One of two level beams that carry a 4.4 kN transformer beside its pole, this one is bolted against a seat on the pole's band and against the end of a braced cross member, and one end of each of the transformer's two long feet stands on it. Distances run from the outermost M16 bolt: the seat's second bolt is at 124 mm, the cross member's at 515 mm, and the M16 foot bolts are at 562 and 1,028 mm, 28 mm out from the face that meets the seat; the feet rest 40 mm above the row of side bolts, and the seat is 54 mm high. The transformer must be exchangeable while the beam stays up outdoors, and 500 are made a year in a shop that can tumble nothing over 300 mm long.

Bolts come from the side and from above, so the beam needs a flat web and a flat top: a channel of 80 x 45 x 6 mm, laser cut from S235 and folded.

The far foot decides the section. Each foot's end brings 1.1 kN, and they stand 513 and 47 mm beyond the cross member: 1.1 x (513 + 47) = 616 N m. With a section modulus of about 20,700 mm³, that is just under 30 MPa. The side bolts' 18 mm holes lie on the web's centre line, where bending hardly stresses it. The near foot's hole counts for more: it takes 18 mm out of the top flange, which is in tension, and leaves a section modulus of about 14,700 mm³. The far foot bends the beam there with 1.1 x 466 = 513 N m, so the stress peaks at about 35 MPa, still far below the 235 MPa at which S235 yields.

The web has 56 mm of flat between its bends, enough for the 54 mm seat. The 45 mm flange holds a foot bolt's 30 mm washer between bend and edge. The open side faces away from the seat, so a spanner reaches the foot nuts when a transformer is exchanged.

At 1,092 mm the beam can't be tumbled. Its edges are broken by hand before it is galvanised.

The part in OpenSCAD (millimetres):

```openscad
// Front beam. x = 0 is the transformer's middle: the outermost seat bolt is at x = 790, and the brief's distances run from it toward -x.

$fn = 96;

CLEAR_16 = 18;
EDGE_BREAK = 0.25;  // on cut edges that a hand meets
FOOT_X = 233;
FOOT_HOLE_X = -5;
FOOT_HOLE_Y = 178;
BEAM_H = 80;
BEAM_W = 45;
BEAM_T = 6;
BEAM_X0 = -272;
BEAM_X1 = 820;
SEAT_L = 184;
SEAT_PITCH = 124;
SEAT_HOLES = [-SEAT_PITCH / 2, SEAT_PITCH / 2];
FRONT_SEAT_X = BEAM_X1 - SEAT_L / 2;
FRONT_WEB = -150;
FRONT_FOOT_Y = -FOOT_HOLE_Y - FRONT_WEB;
CROSS_X = 275;
FRONT_BOLTS_X = [for (x = SEAT_HOLES) FRONT_SEAT_X + x, CROSS_X];
BOTH = [-1, 1];
eps = 0.01;

// Section across the sheet: t thick along x, its cut ends brushed.
module strip(length, t) {
    e = EDGE_BREAK;
    polygon([
        [e, 0], [t - e, 0], [t, e], [t, length - e],
        [t - e, length], [e, length], [0, length - e], [0, e]
    ]);
}

// Brake-folded channel along z: the web's back on the y axis, flanges toward +x.
module folded_channel(height, width, t, length) {
    e = EDGE_BREAK;
    r = 2 * t;  // outside of the bend

    // web
    rotate([90, 0, 0])
        linear_extrude(height - 2 * r + 2 * eps, center = true)
            strip(length, t);

    for (side = [0, 1]) mirror([0, side, 0]) {
        // bend
        translate([r, height / 2 - r, 0])
            rotate([0, 0, 90])
                rotate_extrude(angle = 90)
                    translate([r - t, 0])
                        strip(length, t);

        // flange, with its tip brushed
        hull() {
            translate([r - eps, height / 2 - t, 0])
                rotate([90, 0, 90])
                    linear_extrude(width - e - r + eps)
                        strip(length, t);
            translate([r, height / 2 - t + e, e])
                cube([width - r, t - 2 * e, length - 2 * e]);
        }
    }
}

difference() {
    translate([BEAM_X0, 0, 0])
        rotate([0, 90, 0])
            rotate([0, 0, -90])
                folded_channel(BEAM_H, BEAM_W, BEAM_T, BEAM_X1 - BEAM_X0);

    // bolts through the web
    for (x = FRONT_BOLTS_X)
        translate([x, eps, 0])
            rotate([90, 0, 0])
                cylinder(d = CLEAR_16, h = BEAM_T + 2 * eps);

    // feet, through the top flange
    for (s = BOTH)
        translate([s * FOOT_X + FOOT_HOLE_X, FRONT_FOOT_Y, BEAM_H / 2 - BEAM_T - eps])
            cylinder(d = CLEAR_16, h = BEAM_T + 2 * eps);
}
```
